Forty times a year we need a housing that joins a frameless motor to a gear in a robot's shoulder. Heights count from the gear's input face. The gear's case is 62 mm across, with six M3 screws and two 3 mm dowels on a 55 mm circle; these run on into the shoulder's frame and pass 65 N m. The frame has a 42 mm bore, and begins 4 mm above the face. A seal plate of 48.6 × 1.5 mm lies on the face and must be pressed down onto an O-ring, which stands 0.2 mm out of its groove there. The stator is 38 mm across and 26 mm long, from 3 to 29 mm. The rotor's shaft has a shoulder at 31 mm and then a 15 mm journal for two 6802 bearings (24 mm outside, 5 mm wide). An encoder with two M2.5 screws 34 mm apart goes on the end, and the stator's 4 mm lead must come out there. The next part on the axis begins at 71 mm. The motor gives 110 W and needs cooling.

Stator, rotor and gear must share one axis, so all the seats are turned in one can of 6061-T6, which also leads the heat into the frame.

A lip, 3 mm long, grips the gear's case with 0.04 mm of play. Behind it a 4 mm flange lies between gear and frame. Screws and dowels pass straight through, so the 65 N m go into the frame by the dowels: 65 / 0.055 = 1.2 kN on each. A recess 49 mm wide and 1.5 mm deep, as deep as the seal plate is thick, holds the plate down and squeezes the O-ring by its 0.2 mm.

The frame's 42 mm bore and the 38 mm stator leave a wall of 2 mm. The stator is slid in up to a step at 29 mm and glued.

The floor is 13 mm thick and holds both bearings, one pressed in from each side against a 3 mm land. The shaft so needs no bearing at the gear's end. A 4.5 mm hole beside them takes the lead, and two M2.5 threads the encoder. The can ends at 44 mm.

The part in CadQuery (millimetres):

```python
"""Motor housing 17."""

import math
import cadquery as cq

PITCH = {2.5: 0.45, 3: 0.5}
CLEAR = {2.5: 2.9, 3: 3.4}
LEAD = 0.5   # lead-in chamfer of seats, spigots and shafts
SLIP = 0.04  # play of a spigot in its seat
TIGHT = 0.008  # interference of a bearing ring: k5 on its shaft, N7 in a turned housing, each against a shoulder
DOWEL_PLAY = 0.02
R17_D = 62
R17_CASE_PCD = 55
R17_CASE_M = 3
R17_DOWEL = 3
R17_BORE = 43
LID_RIM = 3
BEARINGS = {"6802": (15, 24, 5)}
SEAL_FLANGE = 1.5
STATOR_D = 38
CAN_D = 42
CAN_FLANGE = 4
CAN_LIP = (2, 3)
CAN_ENCODER_PITCH = 34
CAN_LEAD = 15.5
CAN_LEAD_D = 4.5
CAN_ROOM = 31
CAN_L = CAN_ROOM + 13


def ring_of(pcd, count, start=0):
    return [(pcd / 2 * math.cos(a), pcd / 2 * math.sin(a)) for a in (math.radians(start + 360 * k / count) for k in range(count))]


def turned(profile):
    """Revolves corners (diameter, z) or (diameter, z, chamfer) about z."""
    points = []
    for before, c, after in zip(profile[-1:] + profile, profile, profile[1:] + profile[:1]):
        here = cq.Vector(c[0] / 2, c[1])
        points += [here + (cq.Vector(n[0] / 2, n[1]) - here).normalized() * c[2] for n in (before, after)] if len(c) > 2 else [here]
    return cq.Workplane("XZ").polyline(points).close().revolve(360, (0, 0, 0), (0, 1, 0))


def holes(z, points, d, depth):
    return cq.Workplane("XY", origin=(0, 0, z)).pushPoints(points).circle(d / 2).extrude(-depth)


def tapped(z, points, m, depth):
    """Threads at their major diameter; a blind one is drilled three pitches deeper."""
    return holes(z, points, m, depth).union(holes(z, points, m - PITCH[m], depth + 3 * PITCH[m]))


CASE_POINTS = ring_of(R17_CASE_PCD, 6)
# Two dowels pass a case's torque to the frame; this gear's stand at 90 and 270 degrees.
CASE_DOWELS = ring_of(R17_CASE_PCD, 2, 90)
CAN_ENCODER_POINTS = ring_of(CAN_ENCODER_PITCH, 2, 90)

_, ring, width = BEARINGS["6802"]
outside, room, length, rim, lip = ring - TIGHT, CAN_ROOM, CAN_L, R17_D + 2 * CAN_LIP[0], -CAN_LIP[1]
can = (
    turned([(STATOR_D + SLIP, SEAL_FLANGE, LEAD), (R17_BORE + 2 * LID_RIM, SEAL_FLANGE), (R17_BORE + 2 * LID_RIM, 0), (R17_D + SLIP, 0), (R17_D + SLIP, lip, LEAD), (rim, lip, LEAD), (rim, CAN_FLANGE, LEAD), (CAN_D - SLIP, CAN_FLANGE), (CAN_D - SLIP, length, LEAD),
            (outside, length, LEAD), (outside, length - width), (ring - 3, length - width), (ring - 3, room + width), (outside, room + width), (outside, room, LEAD),
            (STATOR_D - 2, room), (STATOR_D - 2, room - 2), (STATOR_D + SLIP, room - 2)])
    .cut(holes(CAN_FLANGE, CASE_POINTS, CLEAR[R17_CASE_M], CAN_FLANGE))
    .cut(holes(CAN_FLANGE, CASE_DOWELS, R17_DOWEL + DOWEL_PLAY, CAN_FLANGE))
    .cut(tapped(length, CAN_ENCODER_POINTS, 2.5, 5))
    .cut(holes(length, [(CAN_LEAD, 0)], CAN_LEAD_D, length - room))
)

result = can
```
